Forty of these a year will carry the battery of a tracked outdoor robot, two per robot. The battery weighs 12 kg, is 370 mm long and 160 mm wide, and is slid in lengthwise from the side by hand. Each runner supports one long edge and also guides it, with 2 mm of play. One runner joins the faces of two steel uprights, 530 mm apart over their outer sides; the other lies on two steel posts with 480 mm clear between them. The battery's base must lie 3 mm above the posts' tops. Allow for three times the battery's weight when the robot drops off a kerb. There is mud and spray from the belts below.

One piece has to carry the battery's edge and guide its side, which is what an angle does. I take 20 × 20 × 3 mm steel angle, sawn to 530 mm so that it ends flush with the uprights. S235 welds to them directly. Bare, it would rust in the mud and spray, so the runners are painted with the chassis after welding.

The flat leg's 3 mm sets the battery's base height. After the upright leg and the 2 mm of play, 15 mm of it lies under the battery. The upright leg guides the case as it slides in.

Each runner takes half of 12 kg, three times over: 177 N. Put in the middle of 480 mm, that makes 21.2 N m. The section's modulus is about 290 mm³, so the stress is about 73 MPa, and still under 120 MPa if the uneven section twists a little. The battery's length spreads the load, so the real figure is lower.

CAD program (OpenSCAD, mm):

```openscad
// Battery runner.

$fn = 96;

TRACK_X = 305;  // middle of each belt
SPAN = 62;
PLATE_T = 4;
PLATE_X = TRACK_X - SPAN / 2 - PLATE_T;  // inner face of the track's side plate, which bolts to the chassis
TUBE = 40;
RAIL_X = PLATE_X - TUBE / 2;
PORTAL = 30;
RUNNER = 20;
RUNNER_T = 3;

length = 2 * RAIL_X + PORTAL;

// Places a (y, z) outline at x; it extrudes toward +x.
module across(x) {
    translate([x, 0, 0])
        rotate([90, 0, 90])
            children();
}

across(-RAIL_X - PORTAL / 2)
    linear_extrude(height = length)
        polygon([
            [0, 0],
            [RUNNER, 0],
            [RUNNER, RUNNER_T],
            [RUNNER_T, RUNNER_T],
            [RUNNER_T, RUNNER],
            [0, RUNNER]
        ]);
```
